Job: hold the two side cheeks of a robot's thigh parallel and at the right distance, just behind the hip drive. Six per machine, twelve a year.

Take the part's centre as datum, x across the thigh, y up, z along it. The cheeks' inner faces are at x = ±64. Cover plates lie above and below at y = ±44. They are dowelled to the cheeks and carry the thigh's bending, so this part does not.

Two M6 screws come through each cheek at y = ±25, z = 0, and reach 15 mm past its inner face. Each is tightened to 12.9 kN. The hip drive's round drum turns 9.5 mm from the screws' plane on one side; the other side is free. The part moves with the leg, so spare mass costs torque. Rain gets in.

With the bending taken elsewhere, this is little more than a spacer. Aluminium 6061-T6 plate is enough, milled to 128 × 88 so that it fills the space between cheeks and cover plates.

The screws set the thickness. An M6 thread in the edge of a 14 mm plate keeps 4 mm of metal on each side, and the face stays 2.5 mm off the turning drum. The threads are 18 mm deep for 15 mm of screw. Their holes are drilled and tapped in a jig, since they lie in the ends.

A 50 mm hole through the middle takes out 74 g of 426. The screws' pull does not cross it, since each thread lies right behind the face that its screw clamps. The hole stays more than 20 mm from the threads.

With the hole alone, the part would dam the rain: the thigh rises 45° from hip to knee, and the hole's edge lies 19 mm above the lower cover plate, so up to 19 × 19 / 2 × 128 mm³, or 23 ml, would stay behind it. A half-round notch of 6 mm radius therefore runs right through along z, in the middle of both long edges (x = 0, y = ±44), so that it drains either way up; 13 mm of metal stays between notch and hole.

The model, in build123d:

```python
"""Bulkhead."""

from build123d import *

PITCH = {3: 0.5, 4: 0.7, 5: 0.8, 6: 1, 8: 1.25, 10: 1.5}
THIGH_H, PLATE_T = 100, 6
TAIL_Y = 64
BULKHEAD_T = 14
BULKHEAD_SCREW_Z = 25
BULKHEAD_HOLE = 50
BULKHEAD_DRAIN = 12  # half-round notches in both long edges let the rain out along the lower cover plate
BULKHEAD_THREAD = 18
CORE_H = THIGH_H - 2 * PLATE_T
DOWN = (Align.CENTER, Align.CENTER, Align.MAX)


def on(origin, normal):
    """A place on a face: holes go in against the normal."""
    return Plane(origin, z_dir=normal).location


def bore(diameter, depth, lead=0):
    Cylinder(diameter / 2, depth, align=DOWN, mode=Mode.SUBTRACT)
    if lead:
        Cone(diameter / 2, diameter / 2 + lead, lead, align=DOWN, mode=Mode.SUBTRACT)


def tapped(m, depth):
    """A blind thread, with its tap drill three pitches deeper."""
    bore(m, depth)
    bore(round(m - PITCH[m], 1), depth + 3 * PITCH[m])


with BuildPart() as bulkhead:
    Box(2 * TAIL_Y, CORE_H, BULKHEAD_T)
    Hole(BULKHEAD_HOLE / 2)
    with GridLocations(0, CORE_H, 1, 2):
        Hole(BULKHEAD_DRAIN / 2)
    with Locations(*[on((a * TAIL_Y, b * BULKHEAD_SCREW_Z, 0), (a, 0, 0)) for a in (-1, 1) for b in (-1, 1)]):
        tapped(6, BULKHEAD_THREAD)

result = bulkhead.part
```
